A chest hatch of under 0.5 kg should swing up by 54° on a hinge that can't be seen when it is shut. Take y backward from the robot's axle and z from the floor.

The pivots are 4 mm pins at y −28.5, z 1140, inside the body. They sit in pairs of lugs centred at x ±70, with 8.6 mm between the faces of each pair. The hatch hangs below. Its inside surface is curved both ways and lies near y −48 at z 1095. The fixed skin above it ends at z 1113, between y −47 and −44 on the middle line, and the hinge must get round that edge at every angle.

Straps stop the hatch at 54°. Technicians open it by hand, perhaps weekly. One per robot, 100 a year.

The fixed skin's edge lies between pivot and hatch, so a straight arm would hit it. I use two swan necks. Each leaves the pivot backward and down, then runs forward under the edge on an arc centred on the pivot. Because the arc follows its own path as it turns, one narrow gap serves every angle. Its inner radius is 36 mm. At the necks the skin lies some 3 mm further back than on the middle line, which puts its edge about 31 mm from the pivot, so some 5 mm stay free. At 54° the neck's straight part comes within about 3 mm of the edge. The eyes on the pins run closest, about 0.7 mm behind the skin at every angle.

The necks are 6 mm deep and 8 wide, which leaves 0.3 mm to each lug. A 4.4 mm bore runs freely on the pin.

A 170 mm bar joins both necks, keeps their bores in line and gives the adhesive a long seat on the hatch. Its front follows the double curve with 0.1 mm for glue. Printing in PA12 powder makes necks, bar and curved face in one piece, and nylon runs on steel pins without grease.

The part in build123d (millimetres):

```python
"""Hatch hinge."""

import math
from functools import cache
from build123d import *

SPINE = [(-218, 110), (-206, 341), (-187, 531), (-146, 720), (-86, 941), (-47, 1112), (-26, 1192), (8, 1255), (64, 1293), (125, 1302),
         (186, 1288), (232, 1244), (250, 1170), (245, 1050), (226, 780), (208, 480), (188, 110)]
CROWN, CROWN_AT = 22, 180  # the robot's skin falls back so far at that x
SHELL = 3
GLUE = 0.1
HINGE_Y = -28.5
HINGE_Z = 1140
HINGE_X = 70
HINGE_R = 39
LOW = (Align.CENTER, Align.CENTER, Align.MIN)
X = Vector(1, 0, 0)


def polar(r, angle, u=0):
    return u + r * math.cos(math.radians(angle)), r * math.sin(math.radians(angle))


def facing(at, way, across=None):
    """A place whose z points that way."""
    return Location(Plane(at, x_dir=across, z_dir=way))


def block(x, y, z, mode=Mode.ADD):
    """A box between two values on each axis."""
    with Locations((min(x), min(y), min(z))):
        Box(*(abs(b - a) for a, b in (x, y, z)), align=Align.MIN, mode=mode)


def posts(points, way, d, length, mode=Mode.ADD):
    """Cylinders that start at the points and run that way."""
    with Locations(*[facing(p, way) for p in points]):
        Cylinder(d / 2, length, align=LOW, mode=mode)


def holes(points, way, d, depth):
    posts(points, way, d, depth, Mode.SUBTRACT)


@cache
def stations(count=56):
    """Points at even steps along the spine, each with its inward normal."""
    line = Edge.make_spline([(0, y, z) for y, z in SPINE])
    return [(line @ (k / count), (line % (k / count)).cross(X)) for k in range(count + 1)]


def ring(spot):
    """A closed outline round the torso's side profile; spot turns a station into a point."""
    points = [spot(p, n) for p, n in stations()]
    return Wire([Edge.make_spline(points, parameters=list(range(len(points)))), Edge.make_line(points[-1], points[0])])


def crown(x):
    return CROWN * (x / CROWN_AT) ** 2


@cache
def belt(under=0.0):
    """The crowned body whose front, top and back are the robot's skin, hatch included, that far under its outside."""
    depth = lambda x: crown(x) + under * math.hypot(1, 2 * CROWN * x / CROWN_AT ** 2)
    return Solid.make_loft([ring(lambda p, n: p + n * depth(x) + Vector(x, 0, 0)) for x in (-200, 0, 200)])


@cache
def make_hatch_hinge():
    """Two swan necks on a bar that is bonded to the hatch"""
    with BuildPart() as hinge:
        with BuildSketch(Plane.YZ) as neck:
            with Locations((HINGE_Y, HINGE_Z)):
                Circle(HINGE_R + 3)
                Circle(HINGE_R - 3, mode=Mode.SUBTRACT)
                Polygon((0, 0), polar(90, -130), polar(90, -85), polar(90, -45), align=None, mode=Mode.INTERSECT)
                Rectangle(HINGE_R + 2, 6, rotation=-47, align=(Align.MIN, Align.CENTER))
                Circle(4.5)
        for s in (-1, 1):
            extrude(Pos(s * HINGE_X, 0, 0) * neck.sketch, 4, both=True)
        block((-85, 85), (-70, HINGE_Y - 7), (HINGE_Z - HINGE_R - 16, HINGE_Z - HINGE_R + 2))
        add(belt(SHELL + GLUE), mode=Mode.INTERSECT)
        holes([(-90, HINGE_Y, HINGE_Z)], X, 4.4, 180)
    return hinge.part


result = make_hatch_hinge()
```
